- Two of these pieces, joined lengthwise, form the sting on a toy bee's tail.
- Datum: the sting's axis, with y = 0 at the tail and outward positive.
- Round the sting, the tail wall lies between about y = -2.05 and y = 0. Its hole is 9.3 mm round with two flats 7.3 mm apart.
- The wall is in two parts, which close round the sting from above and below.
- Room inside the tail: 6 mm behind the wall, 13 mm across.
- The sting may reach y = 40.
- A child may push its tip with 5 N from any side, or try to twist it.
- Visible all round, indoor use.
- 200,000 a year.

Because the tail wall closes round the sting, it needs no screw: a neck and a hidden flange are enough. The flange is 12 mm across behind a 9.3 mm hole, so it can't pull through. Two flats on the neck, 7.2 mm apart, stop it from turning.

The body swells, narrows and swells again to 17 mm across before it tapers to a tip at y = 29.3. A one-piece moulding of that shape would be thick and solid, so it is split along its axis and hollowed. The body's wall is 1.4 to 1.7 mm, thinnest where it swells again; at the neck's flats 1.2 mm is left.

Each half has a 1.5 mm peg on one side and a 1.6 mm socket on the other. Turned over, the same piece fits itself, so one mould makes both halves. They are glued, and the neck's hole holds them together as well. ABS suits the glue and the gold paint. The parting line is the joint face, which leaves the outside clean.

CAD program (CadQuery, mm):

```python
"""Stinger half. Along y from the tail wall. Two of them, one turned over, make the stinger."""

from math import radians, tan
import cadquery as cq

WALL, RIB = 1.5, 1.2
DRAFT = 1.0
SIDES = (1, -1)
STINGER = [(0.3, 7.8), (3.5, 7.8), (9, 5.6), (13.5, 8.5), (27, 3.2)]
STING_TIP, STING_NECK, STING_FLAT, STING_FLANGE = 29.3, 4.5, 3.6, 6.0

(y0, r0), *_, (y1, r1) = STINGER
half = (
    cq.Workplane("XY")
    .polyline([(0, -3.9), (2, -3.9), (STING_FLANGE, -3.5), (STING_FLANGE, -2.3), (STING_NECK, -2.05), (STING_NECK, 0), *((r, y) for y, r in STINGER)])
    .threePointArc((r1 * 0.6, STING_TIP - 0.6), (0, STING_TIP))
    .close()
    .revolve(360, (0, 0), (0, 1))
)

# Ridge along the back
stations = zip([(y0 + 0.1, r0), *STINGER[1:-1], (y1 - 1.5, r1 + 0.6)], (2.4, 2.4, 2, 2.8, 1))
sections = [
    cq.Wire.makePolygon([(-w - 0.6, y, r - 1.4), (w + 0.6, y, r - 1.4), (w, y, r + 0.4), (-w, y, r + 0.4)], close=True)
    for (y, r), w in stations
]
half = half.union(cq.Workplane(obj=cq.Solid.makeLoft(sections, True)))

room = (
    cq.Workplane("XY")
    .polyline([(0, -2.3), (STING_FLAT - RIB, -2.3), (STING_FLAT - RIB, WALL), *((r - 1.7, max(y, WALL + 0.35)) for y, r in STINGER), (0, y1)])
    .close()
    .revolve(360, (0, 0), (0, 1))
)
for side in SIDES:
    post = cq.Solid.makeCone(1.8, 1.8 + 9 * tan(radians(DRAFT)), 9, cq.Vector(side * 5.4, 13.5, -1))
    room = room.cut(cq.Workplane(obj=post))
half = half.cut(room)

half = half.intersect(cq.Workplane("XY").box(40, 80, 20, centered=(True, True, False)))

for side in SIDES:
    flat = cq.Workplane("XY", origin=(side * (STING_FLAT + 8) / 2, -2.05 / 2, 2)).box(8 - STING_FLAT, 2.05, 6)
    half = half.cut(flat)

# A peg on one side and its socket on the other
half = half.union(cq.Workplane("XY", origin=(5.4, 13.5, -2)).circle(1.5 / 2).extrude(3))
half = half.cut(cq.Workplane("XY", origin=(-5.4, 13.5, -1)).circle(1.6 / 2).extrude(3.6))

result = half
```
